The probe amplifiers of a gauging station sit in a box on the outer face of a 60 mm wide upright. Dust and scale settle on everything in the hall. Positions are from the upright's centre line and a level 180 mm above the gauge axis.

- Four M5 screws into the upright: 15 mm either side, 100 mm below and 30 mm above.
- Circuit board, 200 × 120 mm, on six M3 standoffs: columns 94 mm apart, rows 50 mm below and 58 mm above. Board and plugs stand 32 mm off the back.
- From below come five leads in M12 glands, one M20 socket and one M25 socket. Their locknuts are 15, 24 and 32 mm across flats.
- A lid covers the outer side. It swings on two M4 pivots, 80 mm above the datum and 68 mm out from the upright.
- Room: 400 mm along the line, 150 mm outward.
- Twenty a year.

At 20 a year a laser-cut, folded box needs no tooling. It is 2 mm DC01 sheet, since it overhangs the upright by 145 mm on each side and takes the pull of the plugs.

One blank gives back, floor, ends and roof. The back is 350 × 244 mm. The walls stand out 80 mm, which clears the 32 mm board stack and lets the floor take four of the M12 glands in two rows, 22 mm apart.

The roof is folded 12° past square, so it falls outward and scale tends to slide off. It reaches about 9 mm beyond the walls and shelters the lid's upper edge. The end walls are cut to the same slope, and the corners are welded and dressed.

All cable holes are in the floor, where dust can't settle on them. The six standoff holes are 4.2 mm, for press-in standoffs.

The part in build123d (millimetres):

```python
"""Side box, drawn lying on its back: x runs along the line, y up and z out from the upright, so FRONT is the floor and BACK the roof.
The origin is the brief's datum, on the upright's outer face."""

from build123d import *

CLEAR = {3: 3.4, 4: 4.5, 5: 5.5, 6: 6.6, 8: 9}
CLINCH_HOLE = {3: 4.2, 4: 5.4, 5: 6.4, 6: 8.7}
TRUNK_GLAND = 25
BOX_L, BOX_H, BOX_W, BOX_T = 350, 244, 80, 2
ROOF_SLOPE, ROOF_LEG = 12, 86
BOX_SCREWS = [(x, y) for x in (-15, 15) for y in (-100, 30)]
VALVE_THREAD = 20
BOX_GLANDS = [(12, 128, 27), (12, 150, 27), (12, 128, 49), (12, 150, 49), (12, -50, 38), (VALVE_THREAD, -85, 38), (TRUNK_GLAND, -125, 38)]  # thread, x, z
BOX_LID_SCREW = (80, 68)
BOARD_Y = 4
BOARD_HOLES = [(x, y) for x in (-94, 0, 94) for y in (-54, 54)]
UP = (0, 0, 1)
FRONT = (0, -1, 0)
BACK = (0, 1, 0)
LEFT = (-1, 0, 0)
RIGHT = (1, 0, 0)
LOW, HIGH = (Align.CENTER, Align.CENTER, Align.MIN), (Align.CENTER, Align.CENTER, Align.MAX)


def at(point, z=UP, x=None):
    """A place at the point, with its z (and x) pointing that way."""
    return Location(Plane(point, x_dir=x, z_dir=z))


def block(x, y, z, mode=Mode.ADD):
    """A box between two values on each axis."""
    with Locations((sum(x) / 2, sum(y) / 2, sum(z) / 2)):
        Box(abs(x[1] - x[0]), abs(y[1] - y[0]), abs(z[1] - z[0]), mode=mode)


def bore(d, depth):
    Cylinder(d / 2, depth, align=HIGH, mode=Mode.SUBTRACT)


def fold(edge, length, leg, t, spread=0, angle=90):
    """Folds a leg from a sheet's edge (x outward, z through the sheet) at an inner radius of one thickness; gives the leg's far edge."""
    pivot = Axis(edge.from_local_coords((0, 0, 2 * t if angle > 0 else -t)), edge.y_dir * (-1 if angle > 0 else 1))
    root = Face.make_rect(length, t, Plane(edge.from_local_coords((0, 0, t / 2)), x_dir=edge.y_dir, z_dir=edge.x_dir))
    revolve(root, pivot, abs(angle))
    way = Axis((0, 0, 0), pivot.direction)
    bent = Plane(pivot.position + (edge.origin - pivot.position).rotate(way, abs(angle)), x_dir=edge.x_dir.rotate(way, abs(angle)), z_dir=edge.z_dir.rotate(way, abs(angle)))
    with Locations(bent):
        Box(leg, length + 2 * spread, t, align=(Align.MIN, Align.CENTER, Align.MIN))
    return Plane(bent.from_local_coords((leg, 0, 0)), x_dir=bent.x_dir, z_dir=bent.z_dir)


def rim(side, reach):
    return Plane(Vector(side) * reach, x_dir=side, z_dir=UP)


def pan(length, width, t, heights, lip=0):
    """A sheet on z = 0 with walls of these outer heights at front, back, left and right; lip turns the tops of the first two inward."""
    flat = length - 4 * t, width - 4 * t
    Box(*flat, t, align=LOW)
    for side, height in zip((FRONT, BACK, LEFT, RIGHT), heights):
        along, across = flat if side[1] else flat[::-1]
        if height:
            lipped = lip and side[1]
            top = fold(rim(side, across / 2), along, height - (4 if lipped else 2) * t, t, spread=t - 0.2)
            if lipped:
                fold(top, along, lip - 2 * t, t)


t = BOX_T
with BuildPart() as part:  # the corners are welded and dressed
    pan(BOX_L, BOX_H, t, (BOX_W, 0, BOX_W, BOX_W))
    with Locations(Pos(0, BOX_H / 2 - t - 0.2, 2 * t) * Rot(ROOF_SLOPE, 0, 0)):  # the end walls follow the roof
        for s in (-1, 1):
            block((s * (BOX_L / 2 - t), s * BOX_L), (0, BOX_W), (0, 2 * BOX_W), Mode.SUBTRACT)
    fold(rim(BACK, BOX_H / 2 - 2 * t), BOX_L - 4 * t, ROOF_LEG, t, spread=t - 0.2, angle=90 + ROOF_SLOPE)
    with Locations(*[(x, y, t) for x, y in BOX_SCREWS]):
        bore(CLEAR[5], t)
    with Locations(*[(x, BOARD_Y + y, t) for x, y in BOARD_HOLES]):
        bore(CLINCH_HOLE[3], t)
    for thread, x, z in BOX_GLANDS:
        with Locations(at((x, -BOX_H / 2, z), FRONT)):
            bore(thread + 0.3, t)
    with Locations(*[at((s * BOX_L / 2, *BOX_LID_SCREW), (s, 0, 0)) for s in (-1, 1)]):
        bore(CLEAR[4], t)

result = part.part
```
